Datum: craft centre, z up from the floor, nose toward -y.

- Lower half of a 110 g quadcopter's frame. All wired parts except the cell and camera are laid in from above.
- Rotor axes: (±80, ±80); arms 47.5° from x. Lift 0.47 N each; falls of 1 m.
- Upper shell: meets at z 52; eight screws, 20.5 and 69 mm inboard of the rotor axes.
- Drives: plate underside z 50; two 3.05 mm dowels, 11.4 mm either side of the axis. A 16.6 mm gear passes down between them.
- Pod bowls: radius 16.3 mm, below z 52.
- Flight board: screws (±16, ±18), seats z 58.9. Battery tray: on the same posts, z 50.3.
- Light strips, one in each arm: underside z 50.6; screw 53.3 mm and peg 28.2 mm inboard of the rotor axis. Their covers: 16 x 6.8 mm, through the floor 39 mm inboard.
- Cell: 25 x 43 x 8 mm, underside z 42.1, y -13 to 30. Door pivot: y 21.6, z 41.
- Skids: z 46; screws (±24, ±12.4), pegs (±30, ±12.4).
- Camera hooks: z 40; (0, -20), (±6.6, 3). Its catch: (0, 8.8), 5.4 mm wide.
- Headlight: 2.6 mm, z 48.8. Its board: 13 mm wide, y -34.6 to -33.6, lower edge z 46.9.
- Switch (27, 0); camera socket (-27, 0).
- 100,000 a year; one mould slide at most.

Everything with a lead, except the cell and camera, has to drop in from above, so the shell is an open tray with its posts, pockets and rails standing upright. They all leave the mould in one direction. Only the headlight's hole lies across it, and that takes the one slide allowed.

I mould it in ABS with walls of about 0.9 mm. Corners between walls have a 0.45 mm radius, and the roots of posts and forks 0.3 mm, because a fall loads them there.

Each arm ends in a fork, a 0.9 mm plate with its top at z 50. Its 3.2 mm holes take the drive's dowels with 0.15 mm of play. The opening passes the 16.6 mm gear with 0.4 mm to spare at each side, so a finished drive can be set in complete.

The battery bay hangs 6 mm below the rest of the floor. Two rails carry the cell, and a low bulkhead stands in front of it. Slotted ribs along each arm hold the motor's leads.

The part in CadQuery (millimetres):

```python
"""Lower shell."""

import math
import cadquery as cq

ROTOR_OFFSET = 80  # each rotor axis from the middle, in x and in y
ARM_ANGLE = 47.5  # from the x axis; in an arm's frame the rotor axis is the origin and +x points outward
QUARTERS = [(-1, -1), (1, -1), (1, 1), (-1, 1)]  # rotors 1 to 4: front left, front right, rear right, rear left
WALL = 0.9
CORNER_R, ROOT_R = WALL / 2, WALL / 3  # in the corners between the shells' walls; at the roots of the lower shell's posts, pockets and forks
DRAFT = 0.6  # on bosses, ribs and bores
SLOPE = math.tan(math.radians(DRAFT))
BELLY = 40
POD_FLOOR = 43
FLOOR = 46
SEAM = 52
PLINTH = 64.5
FRONT, TAIL, WAIST, ROOT_RADIUS = 38, 44, 36, 16
ARM_TIP_HALF, ARM_ROOT_HALF, ARM_LENGTH = 8.4, 14.6, 70
LOWER_SIDE = [(FLOOR, 2.6, 3), (50.3, 0.04, 0.04), (SEAM, 0, 0)]
LOWER_ROOM = [(FLOOR + WALL, 3.1, 3.5), (50.5, 0.94, 0.94), (SEAM + 1, 0.88, 0.88)]
LIP_DEPTH = 1.1
FUSELAGE = [(SEAM, 24.5, -41.5, 38), (58, 23.8, -37.5, 37), (PLINTH, 22.5, -30.6, 35.1)]  # height, half width, nose, tail
CHIN = [(FLOOR, 20, -36.5, 30), (50.3, 24.4, -41.4, 37.9), FUSELAGE[0]]
CHIN_ROOM = [(FLOOR + WALL, 19.6, -36.2, 29.6), (50.6, 23.5, -40.5, 37), (SEAM + 1, 23.6, -40.65, 37.1)]
POD_R = 16.3
FORK, FORK_END = [(-18, 8.4), (-11.4, 8.4), (-2, 14), (2.7, 14), (2.7, 8.7), (-2.5, 8.7), (-14.6, 3.6)], POD_R + 0.15  # the lower shell's seat for the drive
SKID_SCREW = (24, 12.4)
SKID_PEG = (30, 12.4)
HOOKS, HOOK_TOE = [(0, -20, 7), (-6.6, 3, 3.4), (6.6, 3, 3.4)], 2.2  # slide clip: x, y and width of each hook
CATCH_Y = 8.8
CATCH_W = 5.4
CATCH_KNEE = CATCH_Y + 2.6
PILOT = 1.1
CLEAR = 1.6
HEAD_ROOM = 3.1
BOSS_D = 3.1
WELL_D = 4.9
SHELL_SCREWS, SHELL_SCREW_HEAD, SHELL_BOSS_END = [(-20.5, 0), (-69, 0)], 50.6, 51.5
PILOT_DEPTH = 5  # tall bosses are cored further, against sink
POD_SCREWS = [(0, -11.4), (0, 11.4)]
CARRIER_PLATE = 50
FORK_HEIGHT = CARRIER_PLATE - WALL
PLAY = 0.2  # of moulded pegs, pilots and slots
BAY_HALF, BAY_FRONT, RAIL_X, RAIL_TOP = 13.3, -25.5, 9.4, 42.1
HATCH_HALF, HATCH_FRONT = 16.3, 20.5  # the door is the tail of the bay's floor; there the bay is wider, with a lane for the leads on each side of the cell
CELL_L = 43
CELL_T = 8
CELL_FRONT = -13
CELL_SWELL = 1.3
CELL_END, TRAY_HEIGHT, TRAY_T = CELL_FRONT + CELL_L, RAIL_TOP + CELL_T + CELL_SWELL, 1
TRAY_TOP = TRAY_HEIGHT + TRAY_T
GATE_PAD, GATE_PAD_D = (0, 15.4), 3.6  # takes the sprue behind the camera, level with the cradles of the door
PAD_T = 3
PAD_SQUEEZE = 1
DOOR_PIN = 2.6
DOOR_PIN_D = 2
DOOR_BACK = 41.85
HINGE_Y, HINGE_Z = HATCH_FRONT + (DOOR_PIN_D + PLAY) / 2, BELLY + DOOR_PIN_D / 2
CRADLE_END = HATCH_FRONT + DOOR_PIN_D + PLAY + WALL
LATCH_X = 12.9
BOARD_W = 40
BOARD_L = 44
BOARD_CORNER = 4
BOARD_SCREWS = [(sx * (BOARD_W / 2 - BOARD_CORNER), sy * (BOARD_L / 2 - BOARD_CORNER)) for sx, sy in QUARTERS]
SPIGOT_D = 2.9
SPIGOT_TOP = 58.9
POST_CORE = 2.1
TRAY_BOSS = 1.1
SMALL_PLUG = dict(ways=2, pitch=1.25, width=4.25, back=1.05, depth=4.45, height=3.5, hole=0.5, tail=2.7)  # Molex PicoBlade, side entry
CAMERA_PLUG = dict(SMALL_PLUG, ways=3, width=5.5)
WIRE_D, WIRE_CLIPS, WIRE_HEIGHT = 0.6, [(-25, 5.4), (-57.5, 7.6)], 48.2  # two slotted ribs hold each motor's pair along the arm's outer wall
STRIP_X = -41
STRIP_HEIGHT = 50.6
STRIP_SCREW = -12.3
STRIP_PEG = 12.8
PEG_D = 1.6
COVER_X = -39
COVER_L = 16
COVER_W = 6.8
HEADLIGHT_Z, HEADLIGHT_D, HEADLIGHT_SEAT = 48.8, 2.6, -37.4
NOSE_BOARD_Y = -33.6
NOSE_BOARD_W = 13
NOSE_BOARD_T = 1
SWITCH_AT = (27, 0)
SWITCH_L = 8.5
SWITCH_W = 3.7
SWITCH_H = 3.5
SWITCH_TRAVEL = 2
POCKET_TOP = SEAM - LIP_DEPTH - 0.1
SWITCH_SEAT = POCKET_TOP - SWITCH_H
BELLY_SOCKET_AT = (-SWITCH_AT[0], SWITCH_AT[1])
BELLY_SOCKET_EAR = 1.2


def arm_frame(sx, sy):
    """The frame of one arm."""
    angle = math.radians(ARM_ANGLE)
    turn = math.degrees(math.atan2(sy * math.sin(angle), sx * math.cos(angle)))
    return cq.Location(cq.Vector(sx * ROTOR_OFFSET, sy * ROTOR_OFFSET, 0), cq.Vector(0, 0, 1), turn)


ARMS = [arm_frame(*q) for q in QUARTERS]


def both_sides(points):
    """A closed outline from its half at +y."""
    return [*points, *[(x, -y) for x, y in reversed(points) if y]]


def hull_outline(z, tip, root):
    """The X in plan at one height, set in by tip at the pods and by root at the body."""
    def arm_edge(side, axis, face):
        a, b = (cq.Vector((ARMS[2] * cq.Location(cq.Vector(x, side * half, 0))).toTuple()[0])
                for x, half in ((0, ARM_TIP_HALF - tip), (-ARM_LENGTH, ARM_ROOT_HALF - root)))
        corner = a + (b - a) * ((face - root - a.toTuple()[axis]) / (b - a).toTuple()[axis])
        return [(a.x, a.y), (corner.x, corner.y)]

    rear, front = ([*arm_edge(-1, 0, WAIST)[::-1], *arm_edge(1, 1, face)] for face in (TAIL, FRONT))
    right = [*[(x, -y) for x, y in reversed(front)], *rear]
    outline = flat([*right, *[(-x, y) for x, y in reversed(right)]], z)
    return outline.fillet2D(ROOT_RADIUS + root, [v for v in outline.Vertices() if abs(v.X) < ROTOR_OFFSET / 2])


def ovals(rows):
    """Level ellipses from rows of height, half width, nose and tail."""
    return [cq.Wire.makeEllipse(half, (tail - nose) / 2, cq.Vector(0, (nose + tail) / 2, z), cq.Vector(0, 0, 1), cq.Vector(1, 0, 0))
            for z, half, nose, tail in rows]


def flat(points, z, radius=0):
    """A level polygon, with rounded corners if a radius is given."""
    outline = cq.Wire.makePolygon([cq.Vector(x, y, z) for x, y in points], close=True)
    return outline.fillet2D(radius, outline.Vertices()) if radius else outline


def point(vector):
    return cq.Vertex.makeVertex(*vector.toTuple())


def sharp_edges(part, z, hollow=False):
    """A part's sharp outside edges, or its hollow corners, at one height."""
    solid, found = part.val(), []
    for edge in solid.Edges():
        if not all(abs(edge.positionAt(u).z - z) < 0.001 for u in (0, 0.5, 1)):
            continue
        middle = edge.positionAt(0.5)
        faces = sorted(edge.ancestors(solid, "Face").Faces(), key=lambda face: face.geomType() != "PLANE")
        if len(faces) != 2:
            continue
        normals = [face.normalAt(middle) for face in faces]
        if math.degrees(normals[0].getAngle(normals[1])) > 20:
            # in a hollow corner the first face lies on the side that the second one looks to
            ahead, behind = (faces[0].distance(point(middle + normals[1] * step)) for step in (0.01, -0.01))
            if (ahead < behind) == hollow:
                found.append(edge)
    return found


def lower_body(side, chin, inset):
    """The lower shell as a full solid, with the battery bay under it."""
    body = cq.Workplane(obj=cq.Solid.makeLoft([hull_outline(*level) for level in side], True))
    body = body.union(cq.Solid.makeLoft(ovals(chin), True))
    for half, front, flare, back in ((BAY_HALF, BAY_FRONT, 4, CELL_END), (HATCH_HALF, HATCH_FRONT - WALL, 1, TAIL)):
        bay = [(half + WALL - inset + more, front + inset - flare * more, back - inset, z) for more, z in ((0, BELLY + inset), (0.25, side[-1][0]))]
        body = body.union(cq.Solid.makeLoft([flat([(-x, y0), (x, y0), (x, y1), (-x, y1)], z, 1.5 - inset) for x, y0, y1, z in bay], True))
    return body


def post(d, end, root, slope=SLOPE):
    """An upright boss or core pin, d across at its free end and wider toward its root."""
    height, foot = abs(root - end), cq.Vector(0, 0, min(end, root))
    wide = d + 2 * slope * height
    if slope:
        return cq.Solid.makeCone(*((d / 2, wide / 2) if end < root else (wide / 2, d / 2)), height, foot)
    return cq.Solid.makeCylinder(d / 2, height, foot)


def pin(d, z0, z1):
    """A plain upright cylinder between two heights."""
    return post(d, z0, z1, 0)


def rib(xs, ys, end, root, radius=0):
    """An upright rib or core, over xs and ys at its free end and wider toward its root."""
    (x0, x1), (y0, y1) = sorted(xs), sorted(ys)
    return cq.Solid.makeLoft([flat([(x0 - g, y0 - g), (x1 + g, y0 - g), (x1 + g, y1 + g), (x0 - g, y1 + g)], z, radius and radius + g)
                              for z, g in ((end, 0), (root, SLOPE * abs(root - end)))], True)


def span(middle, size):
    return middle - size / 2, middle + size / 2


def at(frames, points):
    """Each point in each frame."""
    return [frame * cq.Location(cq.Vector(*p)) for frame in frames for p in points]


def place(shape, *places):
    """A feature at each of the places."""
    return cq.Workplane().pushPoints(places).eachpoint(lambda loc: shape.moved(loc))


def lozenge(x, length, width, end, root):
    """A rib with round ends along an arm."""
    return rib(span(x, length), span(0, width), end, root, width / 2 - 0.3)


SKID_SCREWS = [(sx * SKID_SCREW[0], sy * SKID_SCREW[1]) for sx, sy in QUARTERS]
SKID_PEGS = [(sx * SKID_PEG[0], sy * SKID_PEG[1]) for sx, sy in QUARTERS]
OUTER_SIDES = [-sx * sy for sx, sy in QUARTERS]  # in each arm's frame, the sign of y toward the craft's side


def across(points, xs):
    """A prism along x between xs, from its outline in y and z."""
    return cq.Workplane("YZ", origin=(min(xs), 0, 0)).polyline(points).close().extrude(abs(xs[1] - xs[0])).val()


def fork(z0, z1):
    """The plate that reaches from an arm's end to the pod's screws, open for the main gear and the motor's socket."""
    disc = cq.Workplane(origin=(0, 0, z0)).circle(FORK_END + WALL / 2).extrude(z1 - z0)
    return cq.Workplane(origin=(0, 0, z0)).polyline(both_sides(FORK)).close().extrude(z1 - z0).intersect(disc).val()


def nose_frame(y):
    """On the headlight's axis, with z pointing forward and y up."""
    return cq.Location(cq.Vector(0, y, HEADLIGHT_Z), cq.Vector(1, 0, 0), 90)


inside, bay_floor, pad = FLOOR + WALL, BELLY + WALL, CELL_FRONT - PAD_T + PAD_SQUEEZE
strip_screws, strip_pegs = (at(ARMS, [(STRIP_X + x, 0)]) for x in (STRIP_SCREW, STRIP_PEG))
socket_xs, socket_ys = span(0, CAMERA_PLUG["height"] + PLAY), span(0, CAMERA_PLUG["width"] + PLAY)

room = lower_body(LOWER_ROOM, CHIN_ROOM, WALL).cut(
    cq.Workplane()
    .union(place(post(WELL_D, SEAM + 2, FLOOR), *at(ARMS, SHELL_SCREWS)))
    .union(place(post(2 * (FORK_END + WALL), CARRIER_PLATE, FLOOR), *ARMS))  # a wall closes each arm and carries its fork
    .union(place(rib((SHELL_SCREWS[0][0], -FORK_END), span(0, 3), CARRIER_PLATE, FLOOR), *ARMS))
    .union(place(rib(span(0, 1), (pad - 0.2, HATCH_FRONT - 0.5), RAIL_TOP, bay_floor - 0.2), (-RAIL_X, 0), (RAIL_X, 0)))  # battery rails
)
for z in (inside, bay_floor):
    room = room.newObject(sharp_edges(room, z)).fillet(CORNER_R)
bulkhead = (  # carries the foam pad
    cq.Workplane()
    .union(rib(span(0, 2 * BAY_HALF + 0.6), (pad - WALL + 0.02, pad - 0.03), inside - 0.1, bay_floor - 0.2))
    .union(rib(span(0, 4 * BAY_HALF), span(pad, 5 * WALL), bay_floor, BELLY))
)
bulkhead = bulkhead.newObject(sharp_edges(bulkhead, bay_floor, hollow=True)).fillet(ROOT_R)
room = room.cut(bulkhead)
for side in (-1, 1):  # jambs of the doorway
    room = room.cut(rib((side * (HATCH_HALF + 0.2), side * (HATCH_HALF + 0.2 + WALL)), (DOOR_BACK - 2.5, TAIL + 1), SEAM + 2, FLOOR))
room = room.cut(rib(span(0, HEADLIGHT_D + 2), (HEADLIGHT_SEAT, -45), SEAM - LIP_DEPTH - 0.05, FLOOR))

shell = lower_body(LOWER_SIDE, CHIN, 0)
shell = shell.newObject(sharp_edges(shell, FLOOR, hollow=True)).fillet(CORNER_R)  # where the bay leaves the belly
shell = shell.cut(room)

# Posts of the tray and flight board, the light strips and the skids; pockets of the switch and the camera's socket
posts = (
    cq.Workplane()
    .union(place(post(SPIGOT_D + 1.2, TRAY_HEIGHT - TRAY_BOSS, inside - 0.2), *BOARD_SCREWS))
    .union(place(pin(SPIGOT_D, inside, TRAY_TOP), *BOARD_SCREWS))
    .union(place(post(SPIGOT_D - 2 * SLOPE * (SPIGOT_TOP - TRAY_TOP), SPIGOT_TOP, TRAY_TOP), *BOARD_SCREWS))
    .union(place(post(BOSS_D, STRIP_HEIGHT, inside - 0.2), *strip_screws))
    .union(place(post(PEG_D + 0.9, STRIP_HEIGHT, inside - 0.2), *strip_pegs))
    .union(place(pin(CLEAR - PLAY, STRIP_HEIGHT - 1, STRIP_HEIGHT + 1.2), *strip_pegs))
    .union(place(post(BOSS_D, FLOOR + 4.8, inside - 0.2), *SKID_SCREWS))
    .union(place(rib(span(0, SWITCH_W + PLAY + 2 * WALL), span(0, SWITCH_L + PLAY + 2 * WALL), SWITCH_SEAT + 2.7, inside - 0.2), SWITCH_AT))
    .union(place(rib((socket_xs[0] - WALL, socket_xs[1] + WALL), (socket_ys[0] - WALL, socket_ys[1] + WALL), POCKET_TOP - BELLY_SOCKET_EAR, inside - 0.2), BELLY_SOCKET_AT))
)
shell = shell.union(posts)
roots = [edge for edge in sharp_edges(shell, inside, hollow=True) if posts.val().distance(point(edge.positionAt(0.5))) < 0.001]
shell = shell.newObject(roots).fillet(ROOT_R)
shell = shell.cut(place(post(2 * FORK_END, SEAM + 1, POD_FLOOR), *ARMS))  # the pod bases stand here
shell = shell.union(place(fork(FORK_HEIGHT, CARRIER_PLATE), *ARMS))
shell = shell.newObject(sharp_edges(shell, FORK_HEIGHT, hollow=True)).fillet(ROOT_R)

# Doorway, cradles of the door's pins and lugs of its latch
shell = shell.cut(rib(span(0, 2 * HATCH_HALF + 0.1), (CRADLE_END, TAIL + 3), BELLY - 1, SEAM + 1))
shell = shell.cut(rib(span(0, 2 * BAY_HALF), (HATCH_FRONT - 0.1, CRADLE_END + 1), BELLY - 1, bay_floor + CORNER_R + 0.1))
clips = [arm * cq.Location(cq.Vector(x, side * y, 0)) for arm, side in zip(ARMS, OUTER_SIDES) for x, y in WIRE_CLIPS]
fittings = cq.Workplane()
for side in (-1, 1):
    xs, ys, edge = (side * (BAY_HALF + 0.05), side * (HATCH_HALF + 0.4)), (HATCH_FRONT - 0.6, CRADLE_END - 0.05), DOOR_BACK + 0.15
    fittings = (
        fittings
        .union(rib(xs, ys, BELLY - WALL, BELLY + 0.1))
        .union(rib(xs, ys, RAIL_TOP + 1.4, bay_floor - 0.2))
        .union(across([(edge, SEAM), (edge + 0.3, SEAM - 0.55), (TAIL - 0.1, SEAM - 1.7), (TAIL - 0.1, SEAM)], (side * LATCH_X, side * (HATCH_HALF + 0.6))))
    )
# Clips of the motors' leads, guides of the nose board and the sprue's pad
fittings = fittings.union(place(rib(span(0, 0.8), span(0, 2 * WIRE_D + 1.7), WIRE_HEIGHT + 2, inside - 0.2), *clips))
for side in (-1, 1):
    fittings = fittings.union(rib(span(side * NOSE_BOARD_W / 2, 2.2), span(NOSE_BOARD_Y - NOSE_BOARD_T / 2, 3), inside + 3, inside - 0.2))
fittings = fittings.union(place(post(GATE_PAD_D, BELLY - WALL, BELLY + 0.1), GATE_PAD))
shell = shell.union(fittings)

# Holes and slots in the forks, clips, cradles and posts
holes = (
    cq.Workplane()
    .union(place(pin(BOSS_D + PLAY / 2, FORK_HEIGHT - 1, SEAM), *at(ARMS, POD_SCREWS)))
    .union(place(rib(span(0, 2), span(0, 2 * WIRE_D), WIRE_HEIGHT - WIRE_D, SEAM), *clips))
)
for side in (-1, 1):
    holes = holes.union(rib((side * (BAY_HALF - 1), side * (BAY_HALF + DOOR_PIN + PLAY)), span(HINGE_Y, DOOR_PIN_D + PLAY), HINGE_Z - DOOR_PIN_D / 2 - 0.03, inside + 0.1))
switch = cq.Workplane(origin=(*SWITCH_AT, SWITCH_SEAT))
holes = (
    holes
    .union(place(pin(PILOT, SPIGOT_TOP - PILOT_DEPTH - 0.6, SPIGOT_TOP), *BOARD_SCREWS))
    .union(place(post(POST_CORE, TRAY_HEIGHT - TRAY_BOSS - WALL, FLOOR - 0.2), *BOARD_SCREWS))
    .union(place(pin(PILOT, inside - 0.1, SEAM), *strip_screws))
    .union(place(pin(PILOT, FLOOR - 1, SEAM), *SKID_SCREWS))
    .union(place(pin(PEG_D + PLAY, FLOOR - 1, inside + 1), *SKID_PEGS))
    # Screw wells, each with a seat for the upper shell's boss
    .union(place(post(HEAD_ROOM, SHELL_SCREW_HEAD, FLOOR - 1), *at(ARMS, SHELL_SCREWS)))
    .union(place(pin(CLEAR, FLOOR, SEAM), *at(ARMS, SHELL_SCREWS)))
    .union(place(pin(BOSS_D + PLAY, SHELL_BOSS_END, SEAM + 1), *at(ARMS, SHELL_SCREWS)))
    # Light windows and vents
    .union(place(lozenge(COVER_X, COVER_L + 0.2, COVER_W + 0.2, FLOOR - 1, inside + 0.3), *ARMS))
    .union(place(rib(span(0, 1.2), span(0, 10), FLOOR - 1, inside + 0.3, 0.5), *at(ARMS, [(-58 - 2.6 * k, 0) for k in range(3)])))
    .union(place(rib(span(0, 13), span(0, 1.4), BELLY - 1, bay_floor + 0.3, 0.6), *[(0, y) for y in (-11, -8, -5)]))
    # Switch pocket, seat of the headlight, slots of the nose board
    .union(switch.box(SWITCH_W + PLAY, SWITCH_L + PLAY, 4, centered=(True, True, False)))
    .union(switch.box(2.5, SWITCH_TRAVEL + 3, 4))
    .union(place(pin(HEADLIGHT_D + PLAY, -0.8, 6), nose_frame(HEADLIGHT_SEAT)))
    .union(rib(span(0, NOSE_BOARD_W + 0.3), span(NOSE_BOARD_Y - NOSE_BOARD_T / 2, NOSE_BOARD_T + PLAY), inside, SEAM))
)
# Camera: slots for its hooks, a hole for its catch, a pocket for its socket
for x, y, width in HOOKS:
    holes = holes.union(rib(span(x, width + PLAY), (y - HOOK_TOE - 1.5, y), BELLY - 1, bay_floor + 0.3))
holes = (
    holes
    .union(rib(span(0, CATCH_W + 0.4), (CATCH_Y - PLAY, CATCH_KNEE), BELLY - 1, bay_floor + 0.3))
    .union(place(rib(socket_xs, socket_ys, FLOOR - 1, SEAM), BELLY_SOCKET_AT))
)
shell = shell.cut(holes)

result = shell
```
